A hand pump's plunger needs a guide at the top of its cylinder, which is also its upper stop. Heights are from the cylinder's top end.

The cylinder is 24.7 mm outside there. Its bore is 22.6 mm at −0.6 and 22.5 at −5, with a short lead-in above, and stays at least 22 mm below. A screwed collar with a 13.8 mm hole presses down on this part at +1.2.

The sliding stem is 13 mm. At the end of the stroke a 13.1 mm tube follows it into the guide. A 14.4 mm ring on the stem has its top at −2.0 at rest and must not pass. Air must get in along the stem while the pump moves, and be shut off at rest. For that the piston brings up a cone, 14.8 mm across at −20.5 and 16.2 at −20.85, pressed by 10.5 N.

An off-centre push puts about 45 N sideways on the guide. 500,000 a year.

Guide, air inlet and stop become one HDPE bush, a slippery plastic for a rubbing stem, moulded with a straight pull.

The guide bore is 13.5 mm. It leaves 0.25 mm all round the stem, or π × 13.25 × 0.25 = 10 mm² for air, and still passes the 13.1 mm tube. Its parallel land is only 2.3 mm long. The bore below is 14.7 mm and wider, so the stem's ring has room but can't pass the land.

A 17.5 mm sleeve reaches down to −20.8. Its end is bevelled from 15.1 to 16.1 mm with the slope of the piston's cone, so they meet on a ring that stops the plunger and shuts off the air.

Outside, a 5 mm plug of 22.75 mm is pressed into the cylinder about 0.14 mm tight, and the collar clamps a 24.7 mm flange, 1.2 thick. A groove between plug and sleeve keeps most walls between 1.2 and 1.6 mm.

CAD program (CadQuery, mm):

```python
"""Wiper. Its z = 0 is the cylinder's top end; the levels named _z count from 33.7 mm below that end."""

import cadquery as cq

wall, blend = 1.2, 0.3
grip = 0.15
top_d = 24.7
mouth_d = 22.6
mouth_z = 33.7
wiper_plug_h, wiper_bore_d, wiper_land = 5, 13.5, 1.5  # the bore passes the 13.1 mm tube behind the stem too, and lets the air in
sleeve_d, sleeve_bore_d, sleeve_seat = 17.5, 15.1, 0.5
web_z = 2
hub_d = 16.2
hub_h = 10
hub_cone, cone_slope = 0.7, 0.5  # at rest it seats in the wiper's sleeve: the top stop, which shuts the bottle's vent
foot_z = web_z + wall
hub_top_z = foot_z + hub_h


def turned(*points):
    """A body of revolution about z, from points (diameter, height) or (diameter, height, corner radius)."""
    outline = [(p[0] / 2, p[1]) for p in points]
    profile = cq.Sketch().polygon(outline + outline[:1])
    for d, z, radius in (p for p in points if len(p) == 3):
        corner = cq.selectors.NearestToPointSelector((d / 2, z, 0))
        profile = profile.vertices(corner).fillet(radius).reset()
    return cq.Workplane("XZ").placeSketch(profile).revolve(360, (0, 0, 0), (0, 1, 0))


plug_d, guide = mouth_d + grip, wiper_bore_d
seat_top = hub_top_z - cone_slope * (hub_cone - (hub_d - sleeve_bore_d) / 2) - mouth_z
end = seat_top - cone_slope * sleeve_seat
wiper = turned(
    (guide + 0.6, wall), (top_d, wall), (top_d, 0), (plug_d, 0, 0.1), (plug_d - 0.1, 0.6 - wiper_plug_h),
    (plug_d - 0.8, -wiper_plug_h), (plug_d - 2 * wall + 0.2, -wiper_plug_h), (plug_d - 2 * wall, 0, 2 * blend),
    (sleeve_d + 0.4, 0, 2 * blend), (sleeve_d, end), (sleeve_bore_d + 2 * sleeve_seat, end), (sleeve_bore_d, seat_top),
    (sleeve_bore_d - 0.4, -wiper_land), (guide, -wiper_land), (guide, wall - 0.4),
)

result = wiper
```
